We need the top of the right-hand track housing, which is also the floor of a watertight cabinet. Datum: track middle u = 0 (outboard positive), machine middle y = 0, top face z = 0.

- Two steel side plates have their inner faces at u = ±101. Their top edges lie at z = 0 and run straight to y = ±685.
- Post feet reach out to y = ±680. Their M8 screws are at u = 90, −16 and −90, y = ±578 and ±622. A row can pull up with 1.5 kN.
- Three threaded bosses for the gear motor come from below, with spigots 14 mm in diameter and 2.5 mm high, at (−46, −448.8), (−46, −320.8) and (66, −320.8). A bracket slides over them.
- Two M6 press-in nuts for the battery, needing 8.7 mm holes, sit at (5, −281) and (5, −85).
- The track runs below z = −70.

Mud and rain outside. 40 a year.

The deck has to tie two plates together, hold the post feet and keep water out. I cut it by laser from 3 mm S235, which welds to the side plates, and fold it twice.

It is 202 mm wide, so it fills the space between the plates and both long edges can be welded with the top flush. The outer screw rows then sit 11 mm from a plate, and their 1.5 kN has a short way to go through the sheet.

Each end is folded down into a lip 22 mm deep, with its outer face at y = ±680. That stiffens the free edge exactly where a post foot ends, and still leaves 48 mm above the track.

The boss holes are 14.3 mm. With 3 mm of sheet the 2.5 mm spigots stop 0.5 mm below the top, so the bracket slides on a flat face. All holes are cut in the flat; the nearest row is 52 mm from the bend.

The model, in FreeCAD:

```python
"""Deck right. Drawn in (u, y), its top at z = 0, with a lip folded down at each end."""

import math
import FreeCAD as App
import Part
from FreeCAD import Vector

HOUSING_W = 210
PLATE_T = 4
DECK_T = 3
U_OUT = HOUSING_W / 2
U_IN = U_OUT - PLATE_T
DECK_HALF, DECK_LIP = 680, 22
DECK_BOSS_PILOT = (14, 2.5)
AXLE_Z = 160
SPROCKET_Y = -655
CHAIN_SLOPE, CHAIN_CENTRES = 48.8, 355.6  # degrees, mm: the gear motor's output shaft lies CHAIN_CENTRES up the CHAIN_SLOPE from the sprocket shaft
BRACKET_BOLTS = [(-46, -28), (-46, 100), (66, 100)]  # a socket reaches each from above; the chain presses the fourth corner down


def on_slope(s, slope):
    """The (y, z) that lies s up a slope from the sprocket shaft. This z counts from the ground, 355 mm below the deck's top."""
    return SPROCKET_Y + s * math.cos(math.radians(slope)), AXLE_Z + s * math.sin(math.radians(slope))


OUTPUT_Y = on_slope(CHAIN_CENTRES, CHAIN_SLOPE)[0]
BATTERY_U = 5
BATTERY_Y = -183
ROD_SPAN = 196
POST_Y = 600
FOOT_BOLTS = [(u, y) for u in (90, -16, -90) for y in (-22, 22)]
CLEAR = {3: 3.4, 4: 4.5, 5: 5.5, 6: 6.6, 8: 9, 10: 11}  # ISO 273 medium
CLINCH_HOLE = {4: 5.4, 6: 8.7}


def holes(d, spots):
    return [Part.makeCylinder(d / 2, 3 * DECK_T, Vector(x, y, -2 * DECK_T)) for x, y in spots]


def about(size):
    return -size / 2, size / 2


def block(half, top, radius):
    """A block across the deck, from the lips' lower edge to top, rounded along both ends of its top."""
    box = Part.makeBox(2 * U_IN, 2 * half, top + DECK_LIP, Vector(-U_IN, -half, -DECK_LIP))
    edges = [e for e in box.Edges
             if abs(e.CenterOfMass.z - top) < 0.01 and abs(abs(e.CenterOfMass.y) - half) < 0.01]
    return box.makeFillet(radius, edges)


RODS = [(BATTERY_U, BATTERY_Y + y) for y in about(ROD_SPAN)]
DECK_BOLTS = [(u, end * POST_Y + y) for end in (-1, 1) for u, y in FOOT_BOLTS]
MOTOR_BOLTS = [(u, OUTPUT_Y + y) for u, y in BRACKET_BOLTS]

deck = block(DECK_HALF, 0, 2 * DECK_T).cut(block(DECK_HALF - DECK_T, -DECK_T, DECK_T))
drilled = holes(CLEAR[8], DECK_BOLTS) + holes(DECK_BOSS_PILOT[0] + 0.3, MOTOR_BOLTS) + holes(CLINCH_HOLE[6], RODS)

result = deck.cut(drilled).removeSplitter()
Part.show(result)
```
